In each lower leg of a walking robot, a motor in the calf tilts the foot by pushing and pulling on the heel. This part links the two rod ends of the longer of two such linkages.
- The eyes' centres are 300 mm apart, adjustable by a few millimetres to zero the foot.
- Both rod ends have male M8 threads. Measured from the eye's centre, one shank begins at 19 mm and ends at 40, the other begins at 20 and ends at 42. Each takes a locknut 4 mm high.
- Axial load: up to 1.8 kN, push and pull, reversing at every step.
- Room: the motor's crank passes 9 mm to one side of the line between the eyes, and the folded thigh's cover 10 mm to the other.
- 40 a year, indoors.

With both eyes on one straight line the load is purely axial, so a plain round rod is enough. It is 244 mm long and starts 28 mm from each eye. That gives the shanks 12 and 14 mm of thread and leaves 4 to 5 mm beside the locknuts for adjustment. The tapped holes are 19 mm deep, so the rod ends can also go further in.

I take 13 mm drawn bar in 7075-T6 and only face, chamfer and tap it; the outside stays as drawn. Round the M8 thread 2.5 mm of wall remains: 1,800 N over 82 mm² is 22 MPa. In compression, a 13 mm bar over the full 300 mm buckles at π² × 71,700 × 1,402 / 300² = 11 kN, six times the load, though the thinner shanks take a little off that.

Its radius of 6.5 mm clears the crank by 2.5 mm and the thigh's cover by 3.5. Anodising finishes it.

The model, in CadQuery:

```python
"""Long ankle rod."""

import cadquery as cq

SHIN = 400
ANKLE_DRIVES = (-100, -182)                                   # upper drive works the outer rod
ROD_D, ROD_START, ROD_THREAD = 13, 28, 19                     # the rod begins this far from the eye


def rod_length(drive_z):
    return SHIN + drive_z - 2 * ROD_START


def make_ankle_rod(drive_z):
    return (
        cq.Workplane("XY")
        .circle(ROD_D / 2)
        .extrude(rod_length(drive_z))
        .edges("%CIRCLE")
        .chamfer(0.5)
        .faces("<Z")
        .workplane()
        .hole(8, ROD_THREAD)
        .faces(">Z")
        .workplane()
        .hole(8, ROD_THREAD)
    )


result = make_ankle_rod(ANKLE_DRIVES[0])
```
